- Closes the fan end of a 2 hp, 1,750 rpm motor and carries the rotor's rear bearing.
- Datum: the end face of the steel shell; "out" is toward the fan. Shell: 165.1 mm outside, register 158.5 H7, 8 mm deep.
- Bearing 6203 (40 x 12 mm) lies 2 to 14 mm inside the datum. Its outer ring must slide; a wave washer, 32 x 39 mm and 2 mm high, preloads it with 80 N.
- The 6 kg rotor puts about 30 N on this bearing. Its air gap is 0.35 mm.
- A 16 mm shaft runs out to a 132 mm fan, which lies 11 to 35 mm out.
- Four M5 through bolts on a 149 mm circle, the first at 25°.
- Fan cover: two M5 screws on 154 mm, at 135° and 315°, seats 43 mm out. Its 185 mm bore surrounds the shell's end, must stay centred and lets the air out.
- Halls up to 40 °C; 2,000 a year.

With an air gap of 0.35 mm, the bearing has to sit true to the shell. Its seat and the 158.45 mm spigot are therefore turned in one chucking, and at nominal sizes the spigot's 0.05 mm of play lets the shield shift by 0.025 mm.

Sand-cast grey iron gives web, hub and posts in one piece and expands nearly as the steel bearing does. An aluminium seat would open by 40 x 0.000011 x 50 = 0.022 mm over 50 K.

The seat is 16 mm deep: 2 for the washer, 12 for the bearing, 2 to spare. The web is 7 mm thick and stays 3 mm clear of the fan.

Two posts on the rim carry the cover and pass the fan's edge at 3.8 mm. The web is too thin to feed their roots with iron, so each has its own riser. Sixteen fins, 184 mm across their tips, centre the cover within 0.5 mm and let the air pass between them.

The model, in FreeCAD:

```python
"""Rear shield."""

import FreeCAD as App
import Part
from FreeCAD import Vector
from math import cos, hypot, radians, sin, tan

PLAY = 0.05  # comes off each spigot
STOCK = 2.5  # on cast faces that are machined
REAR_BRG = (17, 40, 12)
SHELL_D = 165.1
REGISTER = 158.5
SHELL_TO = 282
SHIELD_SPIGOT = 5
TIE_BC = 149
TIE_TURN = 25
TIE_CLEAR = 5.5
SHIELD_T = 8
REAR_HUB_D = 54
REAR_HUB_L = 16
LUGS, LUG_R, LUG_W, POST_BC, POST_D = 16, 92, 6, 154, 12
FAN_BORE = 16
COVER_Z = 329
COVER_T = 1.5
DIMPLE = 2.5
POST_H, POST_TAP = COVER_Z - COVER_T - DIMPLE - SHELL_TO, 11

AXIS = Vector(0, 0, 1)


def eased(points):
    """A closed outline in which each corner (r, z, c) has a chamfer of c."""
    out = []
    for before, p, after in zip([points[-1], *points], points, [*points[1:], points[0]]):
        for q in (before, after)[:2 if len(p) > 2 else 1]:
            f = p[2] / hypot(q[0] - p[0], q[1] - p[1]) if len(p) > 2 else 0
            out.append((p[0] + (q[0] - p[0]) * f, p[1] + (q[1] - p[1]) * f))
    return out


def outline(points):
    """A face in the XZ plane through the points in which each corner (u, v, r) has a radius of r."""
    corners = []
    for before, p, after in zip([points[-1], *points], points, [*points[1:], points[0]]):
        corner = Vector(p[0], 0, p[1])
        if len(p) == 2:
            corners.append([corner])
            continue
        u = (Vector(before[0], 0, before[1]) - corner).normalize()
        v = (Vector(after[0], 0, after[1]) - corner).normalize()
        half = u.getAngle(v) / 2
        inward = (u + v).normalize()
        reach = p[2] / tan(half)
        corners.append([corner + u * reach, corner + inward * (p[2] / sin(half) - p[2]), corner + v * reach])
    edges = []
    for corner, following in zip(corners, [*corners[1:], corners[0]]):
        if len(corner) > 1:
            edges.append(Part.Arc(*corner).toShape())
        edges.append(Part.LineSegment(corner[-1], following[0]).toShape())
    return Part.Face(Part.Wire(edges))


def turned(points):
    """A body of revolution about z, with chamfers."""
    return outline(eased(points)).revolve(Vector(), AXIS, 360)


def ring_of(circle, count, start=0):
    return [(circle / 2 * cos(radians(start + 360 * k / count)), circle / 2 * sin(radians(start + 360 * k / count))) for k in range(count)]


def drilled(z, places, d, depth, thread=0, thread_depth=0):
    """Holes down from a height z, with the drill's point and a plain thread at its major diameter."""
    mouth = [(thread / 2, 0), (thread / 2, -thread_depth), (d / 2, -thread_depth)] if thread else [(d / 2, 0)]
    hole = turned([(0, 0), *mouth, (d / 2, -depth), (0, -depth - d / 2 * tan(radians(20)))])
    return [hole.translated(Vector(x, y, z)) for x, y in places]


TIE_HOLES = ring_of(TIE_BC, 4, TIE_TURN)
POSTS = ring_of(POST_BC, 2, 135)
SPIGOT_R = (REGISTER - PLAY) / 2
REAR_SHIELD = [(FAN_BORE / 2 + 0.3, 2), (REAR_BRG[1] / 2 - 6, 2), (REAR_BRG[1] / 2 - 6, 0), (REAR_BRG[1] / 2, 0), (REAR_BRG[1] / 2, -REAR_HUB_L, 0.8), (50, -REAR_HUB_L), (50, -SHIELD_SPIGOT),
               (SPIGOT_R, -SHIELD_SPIGOT, 0.8), (SPIGOT_R, 0), (LUG_R, 0), (LUG_R, POST_H), (FAN_BORE / 2 + 0.3, POST_H)]
TIE_SEAT, DISH_Z = SHIELD_T - 1.6, 1


def rear_casting():
    """The rear shield as cast, with its stock."""
    body = outline([(0, -REAR_HUB_L - STOCK), (REAR_HUB_D / 2, -REAR_HUB_L - STOCK), (REAR_HUB_D / 2 + 1, DISH_Z, 4), (66, DISH_Z, 3), (68, -SHIELD_SPIGOT - STOCK), (SHELL_D / 2 - 0.5, -SHIELD_SPIGOT - STOCK),
                    (SHELL_D / 2 + 0.3, DISH_Z), (SHELL_D / 2 - 1.2, SHIELD_T, 1.5), (0, SHIELD_T)]).revolve(Vector(), AXIS, 360)

    # The wedge narrows along y, so it is stood up along z
    lug_top = SHIELD_T - 1.5
    draft = (lug_top - DISH_Z) * tan(radians(3))
    inner, outer = LUG_R - 14, LUG_R + 2
    lug = Part.makeWedge(inner, DISH_Z, -LUG_W / 2, -LUG_W / 2 + draft, inner + draft,
                         outer, lug_top, LUG_W / 2, LUG_W / 2 - draft, outer - draft)
    lug = lug.rotated(Vector(), Vector(1, 0, 0), 90)
    lugs = [lug.rotated(Vector(), AXIS, (k + 0.5) * 360 / LUGS) for k in range(LUGS)]

    posts = [Part.makeCone(POST_D / 2 + 1.5, POST_D / 2, POST_H + STOCK - DISH_Z, Vector(x, y, DISH_Z)) for x, y in POSTS]
    return body.multiFuse(lugs + posts).removeSplitter()


shield = rear_casting().common(turned(REAR_SHIELD))
holes = []
for x, y in TIE_HOLES:
    holes.append(Part.makeCylinder(TIE_CLEAR / 2, REAR_HUB_L + SHIELD_T, Vector(x, y, -REAR_HUB_L)))
    holes.append(Part.makeCylinder(6.5, 3, Vector(x, y, TIE_SEAT)))
holes += drilled(POST_H, POSTS, 4.2, POST_TAP + 3, 5, POST_TAP)
for hole in holes:
    shield = shield.cut(hole)

result = shield.removeSplitter()
Part.show(result)
```
